After switch-off, an oil diffusion pump's boiler must lose 250 K within an hour. It stores about 5 kJ/K, so please design a water tube that takes 350 W out of the boiler plate. It stays empty while the pump works, with the plate near 280 °C, and then gets water at up to 4 bar.

Datum is the pump's axis and the plate's outer face. The plate is 197 mm across. A 178 mm heater sits in the middle, and a shield ring of 194 mm bore stands round it. The ring has two notches, 24 mm wide and 8 mm high, centred 19.5° either side of the sight glass. Two hose fittings point outward at 15.5° either side of the glass, 3.3 mm off the plate. Their 6.45 mm sockets start at radius 132 and are 6 mm deep; their outer mouths are at radius 155.5. Allow 40 N sideways there. Yearly need: 400.

The only free strip of plate is the ring between heater and shield, 8 mm wide. A 6.35 mm tube fits it. On a 93.6 mm centreline radius it clears the heater by 1.4 mm and the shield by 0.2 mm, and lies close enough to the plate to be brazed along its length.

It makes one turn, 303° of it a true arc. Both ends then turn outward through the notches on 13 mm radii, about twice the tube's diameter, and run straight into the fittings.

The free ends decide the material. Forty newtons at the fitting's mouth act 57 mm from the plate's rim, and the 0.8 mm wall gives a section modulus of 17.3 mm³: 40 × 57 / 17.3 = 132 MPa. Copper, softened by brazing, would yield at about half of that. 304 yields at about 205 MPa when cold, and holds. At 280 °C it yields at only about 115 MPa, so the full 40 N then strains the tube's skin slightly past yield and may leave a small set. The whole section, with a plastic modulus of 24.8 mm³, gives way only at 115 × 24.8 / 57 = 50 N. So the tube as drawn misses the 40 N when hot, and its wall must grow to 1.24 mm, a stock size in this diameter. The section modulus is then 21.7 mm³, and 40 × 57 / 21.7 = 105 MPa stays below the hot yield. The outside, and with it every fit, remains the same. 304 also stands years of dry heat at 280 °C. The tube is bent from one length of about 0.6 m.

CAD program (build123d, mm):

```python
"""Quick cool coil.

The origin lies on the pump's axis, level with the tube's centreline, 3.3 mm off the plate's outer face.
Z points away from the plate, and the sight glass is toward -Y.
"""

from collections import namedtuple
from math import ceil, cos, pi, radians, sin, sqrt, tan
from build123d import *

PIPE_D = 6.35
PIPE_WALL = 0.8
PIPE_BEND = 13
TUBE_IN = 6
QUICK_HOOP = 93.6
QUICK_AZ = 15.5
QUICK_R = 132
FRONT = 270
X = Vector(1, 0, 0)
Z = Vector(0, 0, 1)


def facing(azimuth, r, z):
    """A plane that faces away from the pump's axis, with y upward."""
    out = X.rotate(Axis.Z, azimuth)
    return Plane(out * r + Z * z, Z.cross(out), out)


Bend = namedtuple("Bend", "start heading toward radius angle pitch")


def pose(bend, share=1):
    """Point, heading and the way to the centre, part way through a bend."""
    start, heading, toward, radius, angle, pitch = bend
    s, c = sin(radians(angle * share)), cos(radians(angle * share))
    rise = heading.cross(toward) * (pitch * angle * share / 360)
    return start + (heading * s + toward * (1 - c)) * radius + rise, heading * c + toward * s, toward * c - heading * s


def corner(before, at, after, radius=PIPE_BEND):
    heading, onward = (at - before).normalized(), (after - at).normalized()
    angle, toward = heading.get_angle(onward), (onward - heading * heading.dot(onward)).normalized()
    return Bend(at - heading * radius * tan(radians(angle / 2)), heading, toward, radius, angle, 0)


def round_body(azimuth, r, z):
    at = facing(azimuth, r, z)
    return at.origin, at.x_dir, -at.z_dir


def winding(run):
    """Pairs of tangent arcs along a run of pitched bends, level at both ends."""
    steps = [(b, (k + 1) / ceil(b.angle / 90)) for b in run for k in range(ceil(b.angle / 90))]
    steps.insert(0, (run[0], 6 / run[0].angle))
    steps.insert(-1, (run[-1], 1 - min(6 / run[-1].angle, 0.5)))
    slopes = [b.pitch / (2 * pi * b.radius) for b, _ in steps]
    a, way_a = run[0][:2]
    for step, slope in zip(steps, [(s + t) / 2 for s, t in zip(slopes, slopes[1:])] + [0]):
        b, heading, toward = pose(*step)
        way_b = (heading + heading.cross(toward) * slope).normalized()
        chord, along = (b - a).length, (b - a).dot(way_a + way_b)
        leg = chord**2 / (along + sqrt(along**2 + 2 * (1 - way_a.dot(way_b)) * chord**2))
        joint = (a + b + (way_a - way_b) * leg) / 2
        first = Edge.make_tangent_arc(a, way_a, joint)
        yield from (first, Edge.make_tangent_arc(joint, first % 1, b))
        a, way_a = b, way_b


def quick_route():
    """One turn on the boiler plate, with both ends turned outward beside the sight glass."""
    r, lead = QUICK_HOOP, 13
    hoop = Bend(*round_body(FRONT + QUICK_AZ + lead, r, 0), r, 360 - 2 * (QUICK_AZ + lead), 0)
    a, b, start, end = (facing(FRONT + side * QUICK_AZ, reach, 0).origin for reach in (r / cos(radians(lead)), QUICK_R + TUBE_IN) for side in (1, -1))
    return start, [corner(start, a, hoop.start)], [hoop], [corner(pose(hoop)[0], b, end)], end


route = quick_route()
d = PIPE_D
wall = PIPE_WALL

at, *runs, end = route
edges = []
for run in runs:
    if (run[0].start - at).length > 0.01:
        edges.append(Edge.make_line(at, run[0].start))
    at = pose(run[-1])[0]
    edges += winding(run) if run[0].pitch else [Edge.make_tangent_arc(run[0].start, run[0].heading, at)]
if (end - at).length > 0.01:
    edges.append(Edge.make_line(at, end))
path = Wire(edges)
mouths = [Plane(path @ k, z_dir=path % k) * Face(Wire.make_circle(d / 2), [Wire.make_circle(d / 2 - wall)]) for k in (0, 1)]

result = Solid(Shell(mouths + [face for rim in mouths[0].wires() for face in Shell.sweep(rim, path).faces()]))
```
